Two thin steel bands slide through a cylinder's aluminium yoke and must not touch it. This guide sits on the yoke's end face; x runs outward from there and z up from the bore's axis. The lower band, 14 mm wide, leaves a tunnel 17.4 wide and 3.2 high, roof at z 13.84, with its top at z 12.54, and then curves upward. The upper band, 18 wide, leaves a tunnel 19 wide with its underside at z 31.30 and curves downward. Where it lies on the barrel, it can be up to 0.65 mm off centre. Both follow an 80 mm radius. The guide holds the lower band down and the upper band up, with a few newtons each.

Between the bands it must pass a slot 4.6 mm wide. A piston end butts against the yoke and covers the tunnel's sides beyond 8 mm from the centre. It has 20 mm of room outward. Speeds reach 2 m/s, and 2,400 are needed yearly.

Steel strip sliding at 2 m/s under a few newtons suits acetal, and a shape with two curved faces suits injection moulding.

A shoe 14 mm wide bears on the lower band and a saddle 18.3 wide between its cheeks on the upper one, each set 0.05 mm off the band's straight run. Both follow the 80 mm arcs over 14 mm of length, so the bands never bend over a corner. A 3 mm spine joins them through the slot with 0.8 mm clear at each side.

For fixing, an 8 mm long liner plugs into the tunnel. It is 17.3 wide, so the piston end overlaps it by 0.65 mm at each side and shuts it in without a screw. The liner is an upside-down channel, 14.3 wide at the face to centre the band, and flared inward as a funnel for threading. Faces have 0.5 degrees of draft.

A plain saddle wouldn't hold the upper band sideways. The band has 0.5 mm to its tunnel's wall at each side but can lie 0.65 off centre, so its edge could rub on the aluminium. The saddle is therefore 21.3 mm wide over all, with a 1.5 mm cheek at each side. At the face the cheeks stand 18.3 apart, which leaves the band 0.15 at each side, and reach up to z 32.5, which is 1 mm above the band.

CAD program (CadQuery, mm):

```python
"""Band guide. x runs outward from the yoke's end. The liner plugs the inner tunnel, where the piston end's shoulder shuts it in."""

import math
import cadquery as cq

BORE = 40
EDGE_R = 0.5
BARREL = 58
TOP = BARREL / 2
BORE_Z = 2.5
SEAT_W = 15
BAND_T, BAND_R = 0.2, 80
INNER_W, INNER_DIP = 14, 6
OUTER_W = 18
OUTER_RISE = 5  # lifts the outer band through the yoke
SEAT = math.sqrt((BORE / 2) ** 2 - (SEAT_W / 2) ** 2)  # over the bore's axis
BED = TOP - BAND_T  # the outer band's underside
TEE_W = INNER_W + 0.3
INNER_TUNNEL = (17.4, 3.2)
GUIDE_L, GUIDE_T, GUIDE_SPINE, GUIDE_DRAFT = 14, 3, (12, 3), 0.5
LINER_L, LINER_T, LINER_TIP, LINER_PLAY, BAND_PLAY = 8, 1.2, 0.8, 0.1, 0.05
CHEEK_GAP, CHEEK_T, CHEEK_H = OUTER_W + 0.3, 1.5, 1.25  # the saddle's cheeks keep the outer band off its tunnel's walls
SHOE = SEAT - INNER_DIP + BAND_PLAY  # where the guides hold the inner band down
SADDLE = BED - BORE_Z + OUTER_RISE - BAND_PLAY  # and the outer band up

width, height = INNER_TUNNEL[0] - LINER_PLAY, INNER_TUNNEL[1] - LINER_PLAY
guide = (
    cq.Workplane("YZ")
    .moveTo(0, SHOE + GUIDE_T / 2)
    .rect(INNER_W, GUIDE_T)
    .moveTo(0, SADDLE + CHEEK_H - (GUIDE_T + CHEEK_H) / 2)
    .rect(CHEEK_GAP + 2 * CHEEK_T, GUIDE_T + CHEEK_H)
    .extrude(GUIDE_L, taper=GUIDE_DRAFT)
)
spine = (
    cq.Workplane("YZ")
    .moveTo(0, (SHOE + SADDLE) / 2)
    .rect(GUIDE_SPINE[1], SADDLE - SHOE - GUIDE_T)
    .extrude(GUIDE_SPINE[0], taper=GUIDE_DRAFT)
)
guide = guide.union(spine)

near = CHEEK_GAP / 2
far = near + GUIDE_L * math.tan(math.radians(GUIDE_DRAFT))
for level, way in ((SHOE, 1), (SADDLE, -1)):  # shoe and saddle follow the bands' arcs, the saddle between its cheeks
    arc = (
        cq.Workplane("XZ")
        .moveTo(0, level + way * BAND_R)
        .circle(BAND_R)
        .extrude(OUTER_W, both=True)
    )
    relief = (
        cq.Workplane("XY", origin=(0, 0, level - GUIDE_T))
        .polyline([(0, -near), (GUIDE_L, -far), (GUIDE_L, far), (0, near)])
        .close()
        .extrude(2 * GUIDE_T)
        .cut(arc)
    )
    guide = guide.cut(relief)

liner = (
    cq.Workplane(cq.Plane(origin=(0, 0, SHOE + LINER_T - height / 2), xDir=(0, -1, 0), normal=(-1, 0, 0)))
    .placeSketch(cq.Sketch().rect(width, height).vertices().fillet(EDGE_R))
    .extrude(LINER_L, taper=GUIDE_DRAFT)
)
# a funnel for threading
funnel = (
    cq.Workplane("YZ")
    .moveTo(0, SHOE - height / 2)
    .rect(TEE_W, height)
    .workplane(offset=-LINER_L)
    .moveTo(0, SHOE + LINER_T - LINER_TIP - LINER_PLAY - height / 2)
    .rect(width - 2 * LINER_TIP - LINER_PLAY, height)
    .loft(ruled=True, combine=False)
)

result = guide.union(liner.cut(funnel))
```
